Seat that joins a drone's motor to an inflated fabric arm. Datum: the arm's axis under the motor; x outward, z up.
- Sleeve: 50 mm bore. Its opening on top is an oval, 31.8 mm along the arm and 90° round it.
- Motor plate: 27 mm round with two flats 23 mm apart (y ±11.5) and a wire notch 7 mm wide from x −9 to its rim, 6 mm thick, underside at z 22.5, dropped in from above. Two M2.5 countersunk screws enter it along y at x 0, z 25, heads at y ±14.8.
- Three motor wires come down at x −10.5 and leave toward −x. Their contacts need a way 7 mm wide and 3.6 mm high, from z 21.5.
- A soft bladder of 0.15 mm film presses from below at 200 kPa.
- Loads: 9.5 N lift, 0.18 N·m torque.
- Wet, salty use.
- 600 yearly.

Lift should press the seat against the cloth instead of peeling it off. The saddle therefore lies inside the sleeve, and only a mound stands out through the opening.

Its base is a shell 1 mm thick that follows the bore, 80 mm long and 110° round. That gives a wide bond, and the bladder holds it against the cloth.

The mound tapers at 15° to 29.4 mm across at z 28.3. Its pocket follows the motor plate with 0.1 mm of play, so the flats take the torque. The plate stands 0.2 mm proud, which keeps the motor off the nylon. Countersunk holes on both sides take the cross screws from outside.

A floor, 2 mm thick under the pocket and 1 mm under the wire way, closes both against the bladder below, the way as far as the opening's edge at x −15.9. It spans the shell from side to side and runs on to x 17.5, so that it also covers the mound's lower edges. That width costs less than 1 g. The way's last 5.1 mm are a slot through the shell, 9 mm wide, where the bladder can press the wires against the cloth.

Sharp edges against the bladder could cut its film, which would let the arm go limp in flight. The inner edges of the shell and its slot, both ends of the floor and the lips of the way's mouth are therefore rounded to 0.5 mm, over three times the film's thickness. At the shell's four outer corners two of these roundings still meet in a short, sharp ridge, which must be sanded to the same radius before the saddle is bonded in.

Curved shell, pocket and side holes in one piece suit laser-sintered PA12, without a mould.

The part in build123d (millimetres):

```python
"""Saddle. Bonded inside the sleeve, where the bladder presses it on the cloth; only its mound stands out. The origin is on the arm's axis."""

import math
from build123d import *

TUBE_R = 25.5
CLOTH = 0.5
BORE_R = TUBE_R - CLOTH
PATCH_ANGLE = 55
SADDLE_IN, SADDLE_OUT, SADDLE_T, SADDLE_UNDER = 45, 35, 1, 21.5  # inside the sleeve
MOUND_R, MOUND_TOP, MOUND_DRAFT, MOUND_HOLE = 14.7, 28.3, 15, (15.9, 45)  # its hole in the cloth: half length, half angle
PLATE_D = 27
PLATE_FLATS = 23
PLATE_T = 6
PLATE_Z = 22.5
PLATE_PLAY = 0.1
CROSS_SCREW_Y, CROSS_SCREW_Z = 14.8, 25
WIRE_WAY = (7, 3.6)
WIRE_WAY_L = 12
WIRE_WAY_END = -9
WIRE_WAY_MOUTH = -14.9  # here the way leaves the mound, over the floor
FLOOR_OUT = 17.5  # the floor's outer end, past the mound's foot
EDGE_R = 0.5  # on the edges that meet the bladder; the shell's four outer corners are rounded by hand
M25_CLEAR = 2.7
M25_SINK = 5.6
UP, DOWN = (Align.CENTER, Align.CENTER, Align.MIN), (Align.CENTER, Align.CENTER, Align.MAX)
CUT = Mode.SUBTRACT


def tan(degrees):
    return math.tan(math.radians(degrees))


def polar(r, angle, side=0):
    """The point r along the line at that angle from -y toward +x, and side to its left."""
    s, c = math.sin(math.radians(angle)), math.cos(math.radians(angle))
    return r * s + side * c, -r * c + side * s


def level(z):
    return Plane.XY.offset(z)


def band(radius, thickness, start, end, centre=(0, 0)):
    """Part of a ring in an arm's section, between two angles from its underside."""
    inner, outer = [[Vector(centre) + Vector(polar(r, a)) for a in (start, (start + end) / 2, end)] for r in (radius, radius + thickness)]
    with BuildSketch() as part:
        with BuildLine():
            ThreePointArc(*outer)
            Line(outer[-1], inner[-1])
            ThreePointArc(*reversed(inner))
            Line(inner[0], outer[0])
        make_face()
    return part.sketch


def plate_outline(grow=0):
    with BuildSketch() as plate:
        Circle(PLATE_D / 2 + grow)
        Rectangle(2 * PLATE_D, PLATE_FLATS + 2 * grow, mode=Mode.INTERSECT)
    return plate.sketch


foot, inner, floor_mid = TUBE_R / 2, BORE_R - SADDLE_T, SADDLE_UNDER - SADDLE_T / 2
with BuildPart() as shell:
    with BuildSketch(Plane.YZ.offset(-SADDLE_IN)):
        add(band(inner, SADDLE_T, 180 - PATCH_ANGLE, 180 + PATCH_ANGLE))
    extrude(amount=SADDLE_IN + SADDLE_OUT)
    with BuildSketch(level(SADDLE_UNDER)):  # slot for the end of the wires' way; the mound fills the rest of it
        with Locations((WIRE_WAY_END - SADDLE_T, 0)):
            RectangleRounded(WIRE_WAY_L - SADDLE_T, WIRE_WAY[0] + 2 * SADDLE_T, SADDLE_T, align=(Align.MAX, Align.CENTER))
    extrude(amount=WIRE_WAY[1], mode=CUT)
    fillet([e for e in shell.edges() if math.hypot((e @ 0.5).Y, (e @ 0.5).Z) < inner + 0.01], EDGE_R)  # the edges toward the bladder
with BuildPart() as saddle:
    with Locations((0, 0, foot)):
        Cone(MOUND_R + (MOUND_TOP - foot) * tan(MOUND_DRAFT), MOUND_R, MOUND_TOP - foot, align=UP)
    with BuildSketch(Plane.YZ):
        Circle(inner)
        Rectangle(2 * TUBE_R, 2 * floor_mid, mode=Mode.INTERSECT)
    extrude(amount=SADDLE_IN, both=True, mode=CUT)
    with BuildSketch(level(SADDLE_UNDER - SADDLE_T)) as way:  # the wires' way, with rounded lips where it leaves the mound
        with Locations((WIRE_WAY_END, 0)):
            Rectangle(WIRE_WAY_L, WIRE_WAY[0], align=(Align.MAX, Align.CENTER))
        with Locations((WIRE_WAY_MOUTH, 0)):
            Rectangle(WIRE_WAY_L, 2 * MOUND_R, align=(Align.MAX, Align.CENTER))
        fillet([v for v in way.vertices() if abs(v.X - WIRE_WAY_MOUTH) < 0.01 and abs(v.Y) < WIRE_WAY[0]], EDGE_R)
    extrude(amount=SADDLE_T + WIRE_WAY[1], mode=CUT)
    with BuildSketch(Plane.XZ):  # floor with half-round ends, which keeps the bladder out of the way as far as the edge of the sleeve's opening, and off the mound's lower edges
        with Locations(((FLOOR_OUT - MOUND_HOLE[0]) / 2, floor_mid)):
            SlotOverall(FLOOR_OUT + MOUND_HOLE[0], SADDLE_T)
    extrude(amount=math.sqrt((inner + SADDLE_T / 2) ** 2 - floor_mid ** 2), both=True)  # its sides end inside the shell
    add(shell.part)
    with BuildSketch(level(PLATE_Z)):
        add(plate_outline(PLATE_PLAY))
    extrude(amount=PLATE_T, mode=CUT)
    with Locations(*[Location((0, s * CROSS_SCREW_Y, CROSS_SCREW_Z), (-90 * s, 0, 0)) for s in (1, -1)]):
        Cylinder(M25_SINK / 2, 3, align=UP, mode=CUT)
        Cone(M25_CLEAR / 2, M25_SINK / 2, (M25_SINK - M25_CLEAR) / 2, align=DOWN, mode=CUT)
        Cylinder(M25_CLEAR / 2, CROSS_SCREW_Y, align=DOWN, mode=CUT)

result = saddle.part
```
